A small antenna mast must stand upright on the sloping plastic body of a drone.

1. The skin is 1.2 mm ABS, inclined 18.3° from level, with an 11.5 mm hole.
2. Above it sits the mast's foot, with a flat face 16 mm across and an M10 stud pointing straight down.
3. Below it, a nut with a flat end 13 mm across draws the foot down.
4. Both flat faces must bear fully, without bending the skin. One piece is needed on each side of it, and a single design should serve both.
5. Sun and rain reach the upper one.

The quantity is 400 a year, too few for a mould.

Level faces above and below a sloping skin call for a wedge on each side. A ring cut off at 18.3° does it, and the same ring turned over fits the other side.

It is 16 mm across, to carry the whole foot, and its 10.4 mm bore clears the M10 stud by 0.2 mm all round. On the axis it is 4 mm thick. Across the slope that becomes 1.35 mm at the thin edge and 6.65 mm at the thick one, so the thin edge is still solid enough to take the squeeze.

Powder-printed PA12 gives the slanted face directly, with no angled clamping and no tool. Rain hardly swells it, but sun makes natural white PA12 brittle, so both are ordered in the black grade that is fused with carbon black, which screens out the ultraviolet.

The part in build123d (millimetres):

```python
"""Bevel washer. One on each side of the sloping shell, so that the mast stands upright."""

from build123d import *

MAST_SLOPE = 18.3
BEVEL_WASHER = 4
MAST_FOOT_D = 16
MAST_STUD = 10


def ring(outside, bore, height):
    with BuildPart() as part:
        with BuildSketch():
            Circle(outside / 2)
            Circle(bore / 2, mode=Mode.SUBTRACT)
        extrude(amount=height)
    return part.part


with BuildPart() as washer:
    add(ring(MAST_FOOT_D, MAST_STUD + 0.4, 2 * BEVEL_WASHER))
    split(bisect_by=Plane(Location((0, 0, BEVEL_WASHER), (MAST_SLOPE, 0, 0))), keep=Keep.BOTTOM)

result = washer.part
```
